- What it does: carries a wire feeder on top of a welding robot's elbow, and the rod that supports the torch cable.
- Datum: a point above the elbow's axis, on the arm's centre line; x is negative toward the torch.
- Below: a machined pad from x = −196 to −76, 52 mm wide, with M6 threads at x = −186 and −158, y = −8 and 16.
- Above: an insulating block from x = −142 to −22, 92 mm wide. It is screwed on from below with M6 at x = −128 and −44, y = ±37.
- Block and feeder weigh about 4.2 kg, centred near x = −30. Allow 3 g in any direction.
- A steel rod, 18 mm across, is welded on at y = −32, ahead of the block.
- The feeder should come off the arm complete, with its block and rod.
- 400 a year.

The rod is welded on, so the plate is S235, laser-cut, and coated only after welding. It is 168 × 96 × 6 mm and needs no bend.

The length follows from access. The pad's four screws lie ahead of the block, where a key reaches them from above, and the whole feeder mount then lifts off. The price is an overhang: the load's centre sits 128 mm behind the nearer pair. When the arm jerks the feeder off the pad at 3 g, the moment is 4.2 × 29.4 × 0.128 = 16 N m. Across the two holes the section is 83 mm wide and 6 thick, so the stress is about 32 MPa, which is low for this steel.

The block's screws come from below at y = ±37, so their heads pass beside the pad, which reaches only to ±26. All eight holes are 6.6 mm. Ahead of the block, the strip at y = −32 stays free of screws for the rod.

The part in CadQuery (millimetres):

```python
"""Feeder plate. x and y are the brief's; z = 0 is the underside, on the pad."""

import cadquery as cq

CLEAR = {2: 2.4, 3: 3.4, 4: 4.5, 5: 5.5, 6: 6.6, 8: 9, 10: 11, 12: 13.5, 16: 18}  # ISO 273 medium, but M16 has 0.5 more
SADDLE_SCREWS = [(x, y) for x in (-186, -158) for y in (-8, 16)]
FEEDER_PLATE = dict(x=(-198, -30), half=48, t=6)
INSULATOR = dict(screws=[(x, y) for x in (-128, -44) for y in (37, -37)])

x0, x1 = FEEDER_PLATE["x"]
thickness = FEEDER_PLATE["t"]
spots = [*SADDLE_SCREWS, *INSULATOR["screws"]]
d = CLEAR[6]

plate = (
    cq.Workplane("XY")
    .center((x0 + x1) / 2, 0)
    .rect(x1 - x0, 2 * FEEDER_PLATE["half"])
    .extrude(thickness)
    .edges("|Z")
    .fillet(6)
    .cut(cq.Workplane("XY").pushPoints(spots).circle(d / 2).extrude(thickness))
)

result = plate
```
